Two line reactors stand on the thin sheet floor of a control cabinet. A pair of parallel rails is to carry them and stiffen that floor; design one rail that serves as both.

- Datum: the rail's line on the floor's upper face; x from the cabinet's middle.
- The floor is 1.9 sheet. Sills support it from below at x ±426 to ±476; between them it is free.
- Each reactor weighs 8.3 kg and puts two M6 bolts into each rail, at x −40, 80, 160 and 280. Their tips reach 8.3 below the reactor's feet, and must not touch the floor.
- The bolts are turned from above; nothing below can be reached.
- Room: 36 to each side of the line, and x ±490.
- The floor must stay unpierced, as splashing water can come from below.
- 600 a year.

The floor needs depth, and the bolts need space under the feet. A hat section gives both. It is laser cut from DC01, 1.9 thick, folded four times, spot welded to the floor by its two feet, and powder coated with the frame.

- **Height 20:** the bolt tips stay 11.7 above the floor, so nothing pierces it. The hat has about 11,000 mm⁴, where a flat strip as wide has 64 × 1.9³ / 12 = 37 mm⁴.
- **Length 920:** each end lies 34 over a side sill, so the load reaches a support.
- **Strength:** half of both reactors, 81 N, bends the rail with 12.3 N·m at the hole at x 80. Over a section modulus of 880 mm³ that is 14 MPa.
- **Width:** 34 at the top and 64 over the feet, which leaves 4 of the room on each side.
- **Holes:** four of 8.7 for M6 clinch nuts, pressed in before welding because the hat is closed afterwards.

The part in build123d (millimetres):

```python
"""Floor rail."""

import math
from functools import cache
from build123d import *

FRAME_T = 1.9
CLINCH = {4: (5.4, 7.9, 2), 5: (6.4, 8.7, 2), 6: (8.7, 11, 4)}  # clinch nuts: hole, body, height
CLINCH_HOLE = CLINCH[6][0]


def row(count, pitch, middle=0):
    return [middle + (k - (count - 1) / 2) * pitch for k in range(count)]


def along_x(places):
    return [(x, 0) for x in places]


FLOOR_RAIL_L, FLOOR_RAIL_W, FLOOR_RAIL_H, FLOOR_RAIL_FOOT = 920, 34, 20, 15
REACTOR_X = (20, 220)
REACTOR_FEET = (120, 110)


def prism(sketch, start, end, plane=Plane.XY, mode=Mode.ADD, taper=0):
    """Extrudes a sketch along the plane's normal, from start to end."""
    extrude(plane.offset(start) * sketch, abs(end - start), dir=plane.z_dir * math.copysign(1, end - start), taper=taper, mode=mode)


def bosses(d, start, end, at=((0, 0),), plane=Plane.XY, mode=Mode.ADD):
    with BuildSketch() as s:
        with Locations(*at):
            Circle(d / 2)
    prism(s.sketch, start, end, plane, mode)


def holes(*sizes, **words):
    bosses(*sizes, **words, mode=Mode.SUBTRACT)


def folded(points, t, radius=None):
    """Section of a folded sheet: the points run along one face, and the metal lies to their left."""
    near, radius = [Vector(p) for p in points], radius or t
    ways = [(b - a).normalized() for a, b in zip(near, near[1:])]
    lefts = [Vector(-w.Y, w.X) for w in (ways[0], *ways, ways[-1])]
    far = [p + (a + b) * (t / (1 + a.dot(b))) for p, a, b in zip(near, lefts, lefts[1:])]
    with BuildSketch() as s:
        Polygon(*near, *far[::-1], align=None)
        for k in range(1, len(near) - 1):
            outside, inside = (near[k], far[k]) if ways[k - 1].cross(ways[k]).Z > 0 else (far[k], near[k])
            fillet(s.vertices().sort_by_distance(inside)[0], radius)
            fillet(s.vertices().sort_by_distance(outside)[0], radius + t)
    return s.sketch


@cache
def make_floor_rail():  # a hat section that stiffens the floor and carries the reactors
    with BuildPart() as p:
        half = [(FLOOR_RAIL_W / 2 + FLOOR_RAIL_FOOT, FRAME_T), (FLOOR_RAIL_W / 2, FRAME_T), (FLOOR_RAIL_W / 2, FLOOR_RAIL_H)]
        prism(folded(half + [(-y, z) for y, z in half[::-1]], FRAME_T), -FLOOR_RAIL_L / 2, FLOOR_RAIL_L / 2, Plane.YZ)
        holes(CLINCH_HOLE, 0, FLOOR_RAIL_H, along_x(x for middle in REACTOR_X for x in row(2, REACTOR_FEET[0], middle)))
    return p.part


result = make_floor_rail()
```
